A forging manipulator has a small raised tank for the oil that pilots its valves. Its floor and two walls are one sheet bent to a U. This part closes an open end of that U.

- The U is 700 mm wide and 590 mm high outside, with a wall of 5 mm and lower corners of 15 mm outside radius.
- A 10 mm lid rests on top and overhangs 15 mm all round.
- Oil stands at most to the lid: about 5 kPa at the floor.
- It must be oil-tight for the machine's life, under shock from a press.
- No pipe or fitting passes through it.
- Painted surroundings, warm and dusty.
- 12 a year.

Oil pressure is small, so stiffness and a sound weld matter more than strength. I use the shell's own thickness, 5 mm S235, because equal walls weld without burning through one of them.

Taking the full 5 kPa over the whole plate, the stress is about 0.37 × 0.005 × 590² / 5² = 26 MPa and the middle bulges by 1.5 mm at most. No stiffener is needed.

The plate is a plain rectangle of 700 × 590 mm that laps the shell's edges instead of fitting inside them. The weld then runs outside, where it can be seen and tested, and the cut needs no close fit. Its square lower corners stand about 6 mm proud of the shell's bends. I leave them, as the weld can follow the bend on the plate's inner face.

CAD program (CadQuery, mm):

```python
"""Header end."""

import cadquery as cq

HEADER = (570, 700, 590)
HEADER_BENT = (HEADER[1], HEADER[0], HEADER[2])  # its shell is bent the long way, to clear the brake
TANK_T = 5


def tank_end(size):
    return cq.Workplane("XY").box(size[0], size[2], TANK_T, centered=(True, False, True))


result = tank_end(HEADER_BENT)
```
